Wires pass through the middle of an oil-filled reducer in a robot's elbow. This part keeps oil and wires apart. It stands still in the lower arm while the elbow turns round it. Distances run from the arm's outer seat face toward the elbow.

- Arm: cast iron with a 35 mm bore from 0 to 12 mm. Outside the face is a recess 46 mm across and 2 mm deep.
- Reducer: its turning sleeve has a 39 mm bore.
- Elbow: a 35 × 47 × 7 lip seal runs on this part between 106 and 113 mm.
- Wires: a split cable seal made for a 30 mm bore, 15 mm long, is pushed in from the arm's side.
- The elbow turns at up to 175°/s, in oil.
- No oil may pass along the joint with the arm.
- 1,500 a year.

The two seals settle the wall: 35 mm outside for the lip and 30 mm inside for the cable seal leave 2.5 mm. That is enough. The lip's drag is slight, and the press into the arm loads the tube most: even in an arm that did not give, a squeeze of 0.06 mm would make about 435 N/mm² round the bore, and quenched and tempered 42CrMo4 bears at least 650.

The lip rubs at 17.5 mm × 3.05 rad/s = 53 mm/s, so its track has to be smooth and hard-wearing. I turn the part from quenched and tempered 42CrMo4 tube and grind the outside.

The first 18 mm are 35.06 mm across. Pressed into the arm's 12 mm of bore, they hold the tube against turning and close the oil's way out. The rest is 35 mm, without that squeeze, so that it slides through. A flange 40 mm across and 3 mm thick sits in the arm's recess, stands 1 mm out of it and sets the depth.

The tube ends at 119 mm, 6 mm past the seal. A chamfer of 0.8 mm at 45°, like that on the other edges, is too short and steep to lead it under the lip: it ends at 33.4 mm across, where a 35 mm lip seal needs about 32 mm, and the lip can fold or be cut. So this end has a smooth slope of 20° to the axis, 4.1 mm long, down to 32 mm across. The slope starts at 114.9 mm, 1.9 mm past the seal, and leaves the lip's track whole. The bore's chamfer there is only 0.3 mm, which leaves an edge 0.7 mm wide. The tube clears the turning sleeve by 2 mm all round.

The part in CadQuery (millimetres):

```python
"""Elbow cable tube."""

import cadquery as cq

EDGE = 0.8  # chamfer on turned edges, but for the end that enters the seal
PRESS = 0.03  # half the interference of the tube in the arm's bore, on the diameter
ARM_SEAT = -102
ARM_PLATE = 18
TUBE3_D, TUBE3_BORE = 35, 30
SLOPE_D, SLOPE_L = 32, 4.1  # the smooth slope that leads the end under the seal's lip, 20 degrees to the axis: diameter at its tip, and length
END_EDGE = 0.3  # chamfer of the bore at that end

length = ARM_PLATE - ARM_SEAT - 1
flange_r = (TUBE3_D + 5) / 2
press_r = TUBE3_D / 2 + PRESS
tube_r = TUBE3_D / 2
bore_r = TUBE3_BORE / 2

outside = [
    (flange_r - EDGE, -3),
    (flange_r, -3 + EDGE),
    (flange_r, -EDGE),
    (flange_r - EDGE, 0),
    (press_r, 0),
    (press_r, ARM_PLATE),
    (tube_r, ARM_PLATE),
    # at the end that enters the seal, the slope and the small chamfer take the place of the usual ones
    (tube_r, length - SLOPE_L),
    (SLOPE_D / 2, length),
]
inside = [
    (bore_r + EDGE, -3),
    (bore_r, -3 + EDGE),
    (bore_r, length - END_EDGE),
    (bore_r + END_EDGE, length),
]

tube = (
    cq.Workplane("XZ")
    .polyline(outside + inside[::-1])
    .close()
    .revolve(360, (0, 0), (0, 1))
)

result = tube
```
